This plate is the backbone of a 7 kg benchtop fluorescence spectrophotometer, used indoors. We need 1,000 a year. Positions are in mm from its centre, x right, y back. The cover leaves it 352 x 312.

- M3, on top: monochromator feet (15, 6), (30, -141), (134, -55); sample chamber (-34.5, -125.5), (-104.5, -71.5); socket bracket x -159.5, y 6, 69, 114; main board x 25 and 125, y 65 and 131, on clinched standoffs that seat in 4.2 holes.
- M3, from below: pan (±167.5, ±147.5); supply (-62.5, 100), (-7.5, 100).
- M4: cover pillars, from below (±149, ±124); earth stud (-120, 135), clinched into a 4.0 hole.
- Passing through: detector shield, 50 square, at (70.2, 25.4); drain spout, 8.6 across, at (-69.5, -98.5), which slides in from 25 further left.
- Cable ties: (-130, -60), (-25, 30), (-95, 45), (-55, 64), (-118, 76).

A mains plug pushes the bracket with 50 N, 25 above the plate.

Every main unit of the instrument meets this plate, so I keep it flat. It is laser-cut, and one jig places the tapped holes. No bend can then shift one neighbour against another.

It is 3 mm DC01 steel, 347 x 307 mm. Three millimetres gives an M3 thread 3 / 0.5 = 6 turns, so pan, monochromator, chamber and bracket screw straight into twelve tapped holes without nuts. Those threads also take the plug's moment of 50 x 25 = 1,250 N mm at the bracket. The plate weighs about 102,500 mm2 x 3 mm x 7.85 g/cm3 = 2.4 kg, a third of the instrument.

Supply and cover pillars are screwed from below, so they get clearance holes of 3.6 and 4.8 mm. The 56 mm square opening leaves about 3 mm round the shield. The spout needs a slot, because the chamber slides sideways: 9.5 mm wide and 34.5 mm long, a little under 0.5 mm clear on each side. Each cable tie loops round a 4 mm bar between two slots.

CAD program (FreeCAD, mm):

```python
"""Bed."""

from math import cos, radians, sin
import FreeCAD as App
import Part
from FreeCAD import Vector


def radial(r, angle):
    return Vector(r * cos(radians(angle)), r * sin(radians(angle)), 0)


SIDES = (-1, 1)
BAY_Y = 60
LID_X = -69.5
MOUTH_Y = -98.5
BED = (347, 307)
BED_T = 3
PAN_SCREWS = [Vector(x, y, 0) for x in (-167.5, 167.5) for y in (-147.5, 147.5)]
PILLARS = [(x, y, length) for y, length in ((-124, 55), (124, 110)) for x in (-149, 149)]
FOCAL = 100
THROW = 65
FOLD = 30
ENTRANCE = Vector(-6, -76, 0)
COLLIMATOR = ENTRANCE + radial(FOCAL, 0)
GRATING = COLLIMATOR + radial(THROW, 180 - FOLD)
FOCUSER = GRATING + radial(THROW, -2 * FOLD)
EXIT = FOCUSER + radial(FOCAL, 90)
SHIELD = 50
DRAIN = Vector(LID_X, MOUTH_Y, 0)
HOSE = (11, 8, 26)
CHAMBER_SLIDE = 25
CHAMBER_SCREWS = [DRAIN + Vector(35, -27, 0) * s for s in SIDES]
EARS = [Vector(15, 6, 0), Vector(30, -141, 0), Vector(134, -55, 0)]
MAIN_AT = Vector(75, 98, 0)
MAIN_HOLES = [Vector(x, y, 0) for x in (-50, 50) for y in (-33, 33)]
SUPPLY_AT = Vector(-35, 100, 0)
SUPPLY_SCREWS = [Vector(-27.5, 0, 0), Vector(27.5, 0, 0)]
BRACKET_SCREWS = [Vector(-159.5, BAY_Y + y, 0) for y in (-54, 9, 54)]
EARTH = Vector(-120, 135, 0)
TIES = {"reed": (-130, -60, 90), "chamber": (-25, 30, 0), "serial": (-95, 45, 0), "supply": (-55, 64, 0), "switch": (-118, 76, 90)}  # bars for cable ties, by place and heading
BED_THREADS = [(p, 3) for p in PAN_SCREWS + EARS + CHAMBER_SCREWS + BRACKET_SCREWS]
BED_SEATS = [(MAIN_AT + p, 4.2) for p in MAIN_HOLES] + [(EARTH, 4)]


def rounded_plate(length, width, r, centre=Vector(0, 0, 0)):
    plate = Part.makeBox(length, width, BED_T, centre - Vector(length / 2, width / 2, 0))
    return plate.makeFillet(r, [e for e in plate.Edges if e.BoundBox.ZLength > BED_T / 2])


def slot(separation, width, centre):
    """A slot along x, sized by the distance between its end centres."""
    x, r = separation / 2, width / 2
    wire = Part.Wire([
        Part.LineSegment(Vector(-x, -r, 0), Vector(x, -r, 0)).toShape(),
        Part.Arc(Vector(x, -r, 0), Vector(x + r, 0, 0), Vector(x, r, 0)).toShape(),
        Part.LineSegment(Vector(x, r, 0), Vector(-x, r, 0)).toShape(),
        Part.Arc(Vector(-x, r, 0), Vector(-x - r, 0, 0), Vector(-x, -r, 0)).toShape(),
    ])
    return Part.Face(wire).extrude(Vector(0, 0, BED_T)).translated(centre)


def bed_blank():
    blank = rounded_plate(*BED, 6)
    cuts = [rounded_plate(SHIELD + 6, SHIELD + 6, 3, EXIT + Vector(0, SHIELD / 2, 0))]
    # the spout's way, as the chamber slides in from the left
    cuts.append(slot(CHAMBER_SLIDE, HOSE[1] + 1.5, DRAIN - Vector(CHAMBER_SLIDE / 2, 0, 0)))
    for x, y, length in PILLARS:
        cuts.append(Part.makeCylinder(2.4, BED_T, Vector(x, y, 0)))
    for p in SUPPLY_SCREWS:
        cuts.append(Part.makeCylinder(1.8, BED_T, SUPPLY_AT + p))
    for x, y, heading in TIES.values():
        place = App.Placement(Vector(x, y, 0), App.Rotation(Vector(0, 0, 1), heading))
        for side in SIDES:
            cuts.append(slot(8 - 4, 4, Vector(0, side * 4, 0)).transformed(place.toMatrix()))
    return blank.cut(cuts)


holes = [Part.makeCylinder(d / 2, BED_T, place) for place, d in BED_THREADS + BED_SEATS]
bed = bed_blank().cut(holes)

result = bed
Part.show(result)
```
